The power key on top of an outdoor drone. A gloved finger presses it, and it works a small switch on a circuit board below. Rain must not get past it to the board.

Heights are from the board's upper face, on the switch's axis:
- The switch's room ends at 1.8 mm; the key must stay out of that until it is pressed.
- The cover's outer skin is at 12.0 mm.
- The cover's hole for the key is 19.2 mm across at the board and 18.9 at the skin.
- Round the hole a collar, 22.4 mm across outside, comes down to 2.4 mm above the board. Cover and board are screwed together and can clamp something there.

It must be easy to find by touch, and return by itself. -20 to 45 °C, sun and rain. 2,000 a year.

One piece can be key, return spring and seal if it is soft, so this is a compression-moulded silicone cap. Silicone stays supple in frost and stands sunlight.

A foot 23 mm across and 3 mm thick lies between collar and board. Screwing them together squeezes it to 2.4 mm, a fifth, which shuts out rain and holds the key without a fastener.

The cap is 18.4 mm across, so it moves freely in the hole, and 12.5 mm high, so it stands 0.5 mm proud for a finger to find. Its rim is bevelled.

The skirt is only 1.0 to 1.2 mm thick. It gives under the finger and pushes back afterwards. The roof is 3 mm thick, so that the press goes to the middle, where a stem about 4 mm across hangs down to 1.8 mm above the board. The hollow tapers slightly, so the core draws out. The press force has still to be tried with gloves.

The model, in FreeCAD:

```python
"""Button. Silicone key: its foot seals between cover and board, and its stem stands over the switch."""

import FreeCAD as App
import Part
from FreeCAD import Vector

CANOPY = [(130, 33, 346, 335, 312), (94, 33.5, 354, 343, 318), (58, 33.5, 358, 346.5, 320), (22, 33, 359, 347, 321), (-14, 32, 358, 340.5, 322),
          (-50, 31, 355.5, 337, 323), (-86, 29.5, 352, 334.5, 323), (-122, 26, 346.5, 330, 319), (-164, 23.5, 335, 324.5, 314)]
BUTTON_Y = -12.5
BUTTON_D = 19
BUTTON_BOARD_TOP = 346
BUTTON_FOOT = 3


def turned(profile):
    """Revolves (radius, z) points about z."""
    points = [Vector(x, 0, z) for x, z in profile]
    face = Part.Face(Part.makePolygon(points + points[:1]))
    return face.revolve(Vector(0, 0, 0), Vector(0, 0, 1), 360)


def crown_height(y):
    a, b = next((a, b) for a, b in zip(CANOPY, CANOPY[1:]) if b[0] <= y)
    return a[2] + (b[2] - a[2]) * (y - a[0]) / (b[0] - a[0])


r, top = BUTTON_D / 2 - 0.3, round(crown_height(BUTTON_Y) - BUTTON_BOARD_TOP + 0.5, 1)
part = turned([(0, top), (r - 1, top - 0.3), (r, top - 1.2), (r, BUTTON_FOOT), (r + 2.3, BUTTON_FOOT), (r + 2.3, 0), (r - 1, 0), (r - 1.2, top - 3), (2.2, top - 3), (2, 1.8), (0, 1.8)])

result = part
Part.show(result)
```
